Two of these sit on one M6 screw inside a pocket in an iron housing. One pushes the screw to set a cam, and the other jams against the opposite wall to lock the setting. The pocket is 21.5 mm long between its walls and 28 mm wide. Its floor lies 8 mm below the screw's axis, and its open top is 6.5 mm above it. Fingers reach in from the top to turn them, and a small spanner gives the final nip. The screw carries up to 180 N, in oil and grinding dust. The yearly need is 1,000.

The setting is made by feel and then locked, so the nut needs both a finger grip and flats. It is turned from free-cutting steel in one piece.

A knurled collar, 14 mm in diameter and 5.5 mm long, clears the pocket floor by 1 mm and stands 0.5 mm above the top, where a fingertip can roll it. The collar's face bears on the pocket wall, giving the wider seat. A 9 mm hexagon makes up the rest of the length, and the two hexagons meet in the middle, where a spanner can reach them.

At 10.5 mm each, the pair fills 21 of the 21.5 mm. That leaves 0.5 mm to slacken them and gives each a long M6 thread.

The model, in CadQuery:

```python
"""Adjusting nut."""

import cadquery as cq
import math

NUT_D, NUT_AF, NUT_L = 14, 9, 10.5
KNURL_L, KNURL_LINES, KNURL_ANGLE, KNURL_DEPTH = 5.5, 30, 30, 0.2


def nut_blank():
    collar = cq.Workplane("XY").circle(NUT_D / 2).extrude(KNURL_L).edges("%CIRCLE").chamfer(0.5)
    hexagon = cq.Workplane("XY").polygon(6, NUT_AF / math.cos(math.pi / 6)).extrude(NUT_L)
    bore = cq.Workplane("XY").circle(6 / 2).extrude(NUT_L)  # M6
    return collar.union(hexagon).cut(bore)


nut = nut_blank()
for hand in (1, -1):  # diamond knurl
    groove = (
        cq.Workplane("XY")
        .box(KNURL_DEPTH * math.sqrt(2), KNURL_DEPTH * math.sqrt(2), 1.5 * KNURL_L)
        .rotate((0, 0, 0), (0, 0, 1), 45)
        .rotate((0, 0, 0), (1, 0, 0), hand * KNURL_ANGLE)
        .translate((0, 0, KNURL_L / 2))
        .val()
    )
    grooves = (
        cq.Workplane("XY")
        .polarArray(NUT_D / 2, 0, 360, KNURL_LINES)
        .eachpoint(lambda loc: groove.moved(loc))
    )
    nut = nut.cut(grooves)

result = nut
```
